- Closes the side away from the crank (y > 0) of a cherry stoner's head and guides fruit along one face of its disc.
- Datum: joint face y = 0; x from the clamp screw's axis; z from 107.5 mm below the table top.
- Fixed body: meets it at y = 0. Its channel's outer floor runs through (43, 259.5), (126, 215) and (178, 190.5), its roof through (108.5, 268.5), (141, 237.5) and (193, 216.5). Its leg fills y > 0 up to z = 231.5.
- Rivets: two, 4 mm, at (33.5, 256) and (162, 238.5), 7 mm of grip on this side.
- Disc: 100 mm across, web to y = 2, ribs to 3.4; axle at (98, 221); 16 mm shoulder at y = 22.35, then an 11.9 mm trunnion to 34.5.
- Cherries to 25 mm, stones 6 to 10 mm.
- In a jam: up to 280 N on the bearing, 450 N spreading the joint.
- Acid juice, rinsing; 20,000 pieces yearly.

The hollow shape, the running bearing and the volume all point to a sand casting in grey iron, with one core and black food-grade enamel. Walls are about 4 mm.

The channel starts as an oval hopper and closes to a waist whose wall stands about 14.5 mm from the joint, so a 10 mm stone can pass the web. A 60° rib on the wall slits the fruit. Below, the slit's wall is at 6.5 mm, 4.5 mm from the web, which holds back a 6 mm stone. Flesh drops through the bridge that carries the bearing.

Joint face, 12 mm bore and 4.1 mm rivet holes are cut in one set-up, which keeps this bearing in line with its partner. The thrust face at 22.5 mm gives 0.15 mm of float. One rivet sits in an ear over the spout, the other in a tab that starts at z = 233, 1.5 mm clear of the leg's cast step.

The part in CadQuery (millimetres):

```python
"""Cheek. The far half of the head."""

import cadquery as cq
from math import asin, cos, hypot, radians, sin, tan

DRAFT, BLEND = 2, 3.5
WALL = 4.2
PAST = 1  # lofts begin this far behind the joint and are trimmed to it
LEG = [  # from the back to the inner edge; web, bead, flange
    (-2, 36.5, -2, 59, 8, 8.5, 9), (-17, 33, -12, 59.5, 3, 5, 9.5), (-33, 32, -17.5, 60.5, 2.5, 4.5, 10.5),
    (-48.5, 37.5, -21, 63.5, 2.5, 4.5, 11), (-58.5, 54, -22.5, 70, 2.5, 4.5, 11), (-60, 76, -22.5, 82, 2.5, 4.5, 11),
    (-60, 100, -22.5, 100, 2.5, 4.5, 11), (-58, 123, -21.5, 120, 2.5, 4.5, 11), (-51.5, 147, -17.5, 139, 2.5, 4.5, 10.5),
    (-38.5, 172, -8.5, 158, 2.5, 4.5, 10), (-21.5, 191.5, 3, 173, 2.5, 4.5, 10), (-4.5, 207.5, 17, 189.5, 2.5, 4.5, 10),
    (9, 222, 31.5, 206, 3, 5, 10), (17.5, 237.5, 41.5, 225, 4.5, 6.5, 10.5), (21.5, 256, 46, 245, 6, 8, 11),
    (21, 278, 47.5, 266, 6, 8, 11)]
BEAD_WIDTH, FLANGE_WIDTH = 10, 9  # each with its root radius
TROUGH = [  # hopper, cone, waist and spout, from floor to roof; last, how far the floor is a vee (1) and not round (0)
    (1, 302, 101.5, 295.5, 45, 0), (2.5, 291, 101, 284.5, 44, 0), (7, 282, 101, 277.5, 42, 0), (21, 273, 103.5, 273, 39, 0),
    (43, 259.5, 108.5, 268.5, 35.5, 0), (64.5, 246.5, 114.5, 263, 32, 0), (86, 236.5, 121.5, 256.5, 28.5, 0.1), (106, 226, 129.5, 247.5, 23.5, 0.7),
    (126, 215, 141, 237.5, 19, 1), (145, 208.5, 157.5, 230, 18.5, 0.4), (160, 201, 174, 225, 14.5, 0), (178, 190.5, 193, 216.5, 12, 0),
    (201, 176.5, 216, 202.5, 11.5, 0)]
HOPPER_FULL = (0.64, 0.56)  # how full the sections are at floor and roof; an ellipse is 0.55
VEE_LEANER, VEE_HIGHER = 0.3, 0.1  # a vee's floor is so much less full, and its widest line so much higher
BRIDGE = [(43, 238, 43, 266, 7.5), (52, 236.5, 52, 265, 11.5), (62, 233.5, 62, 263, 17.5), (74, 229, 74, 260, 23.5),
          (86, 219, 86, 254, 26.5), (98, 213, 98, 247, 27), (110, 213, 110, 241, 25), (122, 214, 122, 235, 20),
          (136, 216, 136, 230, 9)]
FLESH_WAY = [(53, 195, 53, 246, 4.5), (63, 195, 63, 246, 12.5), (75, 195, 75, 242.5, 18.5), (87, 195, 87, 238, 20),
             (98, 195, 98, 233.5, 20), (110, 195, 110, 228, 19), (121, 195, 121, 223, 16.5), (131, 195, 131, 218.5, 14),
             (141, 195, 141, 213, 9)]  # from the channel's lip down through the bridge
RIM = [(-10, 289), (125, 279.5)]
SPOUT_ROOT, SPOUT_NOSE, SPOUT_LIP, NOSE_R = (163, 224.5), (198.5, 198), (187, 178), 8
AXLE = (98, 221)
SLOPE = 30  # of the channel
HOOD_R, HOOD_HALF, HOOD_FOOT = 58.5, 9.5, 22
SLOT_R, SLOT_HALF = 53, 5.5
SLIT_FROM, SLIT_HALF = -20, 6.5  # the slot is wider at the channel's lip, 4.5 from the web: flesh passes, no stone does
TEAR_END = (22, 26, 12.5)  # of the tearing rib's edge: along the channel, above the axle and out from the joint
TEAR_RAMP, TEAR_LENGTH, TEAR_HEIGHT, TEAR_BEVEL, TEAR_LAND = 21, 45, 5, 30, 0.6
BEARING_D, BEARING_END = 18, 34.5
BORE, THRUST_D, THRUST_AT = 12, 20, 22.5
LAP, LAP_GAP = 231.5, 1.5  # the cheek's tab lies in the leg above this height
RIVETS = [(33.5, 256), (162, 238.5)]
RIVET_D, RIVET_HOLE, RIVET_SEAT = 4, 4.1, 7
EAR_R, EAR_WAY, EAR_FLARE, EAR_LENGTH = 8, 44, 23, 38
LEAN = tan(radians(DRAFT))
CHANNEL = cq.Plane(  # x down the channel, z toward the crank
    (AXLE[0], 0, AXLE[1]), (cos(radians(SLOPE)), 0, -sin(radians(SLOPE))), (0, -1, 0))


def finer(rows):
    """The rows, with one more on the curve between each two, so that a loft keeps close to them."""
    first, last = ([2 * p - q for p, q in zip(*pair)] for pair in (rows[:2], rows[:-3:-1]))
    out = [rows[0]]
    for four in zip([first, *rows], rows, rows[1:], [*rows[2:], last]):
        out += [[(9 * (b + c) - a - d) / 16 for a, b, c, d in zip(*four)], four[2]]
    return out


def across(x0, z0, x1, z1):
    """The plane of a row, and the row's length."""
    way = cq.Vector(x1 - x0, 0, z1 - z0)
    return cq.Plane((x0, PAST, z0), way, way.cross(cq.Vector(0, -1, 0))), way.Length


def flank(foot, crest, high, full):
    """The points of a curve that leaves the joint with draft and arrives level on the crest."""
    lean = full * high * LEAN * (1 if crest > foot else -1)
    return [(foot, 0), (foot + lean, full * high), (crest + (foot - crest) * full, high), (crest, high)]


def ahead(plane):
    """All that lies on the side to which a plane faces."""
    return cq.Workplane(plane).rect(1200, 1200).extrude(600)


def swell(rows, full=(0.58, 0.58), crest=0.5):
    """A rounded body through rows, on the crank's side of the joint."""
    sections = []
    for *ends, half, vee in finer([(*row, 0)[:6] for row in rows]):
        plane, length = across(*ends)
        widest = (crest + vee * VEE_HIGHER) * length
        outline = (
            cq.Workplane(plane)
            .bezier(flank(0, widest, half + PAST, full[0] - vee * VEE_LEANER))
            .bezier(flank(length, widest, half + PAST, full[1])[::-1])
            .close()
            .val()
        )
        # both flanks become one smooth curve
        sections.append(cq.Face.makeFromWires(outline).clean().outerWire())
    return cq.Workplane(obj=cq.Solid.makeLoft(sections)).intersect(ahead("XZ"))


def inside(rows):
    """The rows of the room that one wall's thickness leaves in a body."""
    room = []
    up = cq.Vector(0, 0, 1)
    for before, row, after in zip([rows[0], *rows], rows, [*rows[1:], rows[-1]]):
        floor, roof = (cq.Vector(after[k] - before[k], after[k + 1] - before[k + 1], 0) for k in (0, 2))
        low = cq.Vector(row[0], row[1], 0) + up.cross(floor.normalized()) * WALL
        high = cq.Vector(row[2], row[3], 0) - up.cross(roof.normalized()) * WALL
        step = (floor + roof).cross((high - low).normalized()).Length / 2
        room.append((low.x, low.y, high.x, high.y, row[4] - WALL * hypot(1, (after[4] - before[4]) / step), row[5]))
    return room


def blended(body, feature, radius):
    """The body and a feature, with a fillet along the edges where they meet, but for those on the joint."""
    old = cq.Compound.makeCompound([*body.edges().vals(), *feature.edges().vals()])

    def seam(edge):
        middle = edge.positionAt(0.5)
        return middle.y < -0.01 and cq.Vertex.makeVertex(*middle.toTuple()).distance(old) > 0.01

    return body.union(feature).edges().filter(seam).fillet(radius)


def drum(radius, length, rounding, draft=DRAFT):
    """A round body on the axle, with draft and a rounded end."""
    return (
        cq.Workplane(CHANNEL)
        .circle(radius)
        .extrude(length, taper=draft)
        .faces("<Y")
        .edges()
        .fillet(rounding)
    )


def nosed(points, radius):
    """A polygon with its foremost corner rounded."""
    outline = cq.Wire.makePolygon([cq.Vector(p) for p in points], close=True)
    return cq.Sketch().face(outline).vertices(">X").fillet(radius)


def polar(radius, angle):
    return cq.Vector(radius * cos(radians(angle)), radius * sin(radians(angle)), 0)


def half_leg():
    """The crank's side of the leg."""
    sections = []
    for *ends, web, bead, flange in finer(LEG):
        plane, width = across(*ends)
        web, bead, flange = web + PAST, bead + PAST, flange + PAST
        root, edge = width - FLANGE_WIDTH, width - 2.5
        sections.append(
            cq.Workplane(plane)
            .bezier(flank(0, 4, bead, 0.7))
            .bezier([(4, bead), (7, bead), (6.5, web), (BEAD_WIDTH, web)])
            .lineTo(root, web)
            .bezier([(root, web), (root + 5.5, web), (edge - 4, flange), (edge, flange)])
            .bezier(flank(width, edge, flange, 0.85)[::-1])
            .close()
            .val()
        )
    return cq.Workplane(obj=cq.Solid.makeLoft(sections)).intersect(ahead("XZ"))


def half_head():
    """The crank's side of the head, still solid."""
    head = blended(swell(TROUGH, HOPPER_FULL), swell(BRIDGE, (0.9, 0.6), 0.3), BLEND)

    hood_foot = cq.Plane(CHANNEL.toWorldCoords((0, HOOD_FOOT)), CHANNEL.xDir, CHANNEL.yDir)
    hood = drum(HOOD_R, HOOD_HALF, WALL).intersect(ahead(hood_foot))
    head = blended(head, hood, BLEND)

    # the hopper's rim, and the spout's open top and end
    corner = (RIM[0][0], SPOUT_LIP[1])
    spout_top = tuple(2 * root - nose for root, nose in zip(SPOUT_ROOT, SPOUT_NOSE))  # carried on into the hopper
    behind = cq.Workplane("XZ", origin=(0, PAST, 0))
    hopper_trim = (
        behind
        .polyline([corner, (SPOUT_ROOT[0], SPOUT_LIP[1]), (SPOUT_ROOT[0], RIM[1][1]), *RIM[::-1]])
        .close()
        .extrude(50, taper=DRAFT)
    )
    spout_trim = (
        cq.Workplane("XZ", origin=(0, PAST, 0))
        .placeSketch(nosed([corner, SPOUT_LIP, SPOUT_NOSE, spout_top], NOSE_R))
        .extrude(50, taper=DRAFT)
    )
    head = head.intersect(hopper_trim.union(spout_trim))

    apex = cq.Vector(*RIVETS[1], 0) + polar(EAR_R / sin(radians(EAR_FLARE)), EAR_WAY)
    outline = nosed([apex, *(apex - polar(EAR_LENGTH, EAR_WAY + side * EAR_FLARE) for side in (-1, 1))], EAR_R)
    ear = (
        cq.Workplane("XZ")
        .placeSketch(outline)
        .extrude(RIVET_SEAT, taper=DRAFT)
        .faces("<Y")
        .edges()
        .fillet(2)
    )
    # seat for the rivet's head
    seat = cq.Workplane("XZ").moveTo(*RIVETS[0]).circle(RIVET_D + 2).extrude(RIVET_SEAT, taper=10)
    head = head.union(ear).union(seat)

    bearing = drum(BEARING_D / 2 + BEARING_END * LEAN, BEARING_END, 1)
    return blended(head, bearing, BLEND - 1)


def half_hollow():
    """What the core leaves free: hopper, channel, spout, the disc's slot and the way out for the flesh."""
    # tearing rib
    rib_end = cq.Plane(
        cq.Location(CHANNEL)
        * cq.Location(TEAR_END)
        * cq.Location((0, 0, 0), (0, 1, 0), TEAR_RAMP)
        * cq.Location(cq.Plane.named("YZ"))
    )
    land = TEAR_LAND / 2
    root = land + TEAR_HEIGHT * tan(radians(TEAR_BEVEL))
    rib = (
        cq.Workplane(rib_end)
        .polyline([(-land, 0), (land, 0), (root, TEAR_HEIGHT), (-root, TEAR_HEIGHT)])
        .close()
        .extrude(-TEAR_LENGTH)
    )

    # slit for the flesh
    slit_r = SLOT_R - 2
    turn = asin(HOOD_FOOT / slit_r)
    slit = (
        cq.Workplane(CHANNEL)
        .moveTo(SLIT_FROM, 0)
        .lineTo(slit_r, 0)
        .threePointArc(
            (slit_r * cos(turn / 2), slit_r * sin(turn / 2)),
            (slit_r * cos(turn), HOOD_FOOT),
        )
        .lineTo(SLIT_FROM, HOOD_FOOT)
        .close()
        .extrude(SLIT_HALF, taper=DRAFT)
    )

    # room for the disc's hub
    relief = drum(THRUST_D / 2 + 1.7, THRUST_AT - 1.6, 2, 2 * DRAFT)

    return (
        swell(inside(TROUGH), HOPPER_FULL)
        .cut(rib)
        .union(swell(FLESH_WAY, (0.8, 0.75), 0.5))
        .union(drum(SLOT_R, SLOT_HALF, 2))
        .union(slit)
        .union(relief)
    )


def lap():
    """The leg above the lap."""
    return half_leg().intersect(ahead(cq.Plane((0, 0, LAP + LAP_GAP), (1, 0, 0), (0, LEAN, 1))))


def machined_half(leg):
    """One half of the head on its piece of leg, with its bearing and rivet holes."""
    return (
        half_head()
        .union(leg)
        .cut(half_hollow())
        .cut(cq.Workplane(CHANNEL).circle(THRUST_D / 2).extrude(THRUST_AT))
        .cut(cq.Workplane(CHANNEL).circle(BORE / 2).extrude(2 * BEARING_END))
        .cut(cq.Workplane("XZ").pushPoints(RIVETS).circle(RIVET_HOLE / 2).extrude(2 * RIVET_SEAT))
    )


result = machined_half(lap()).mirror("XZ")
```
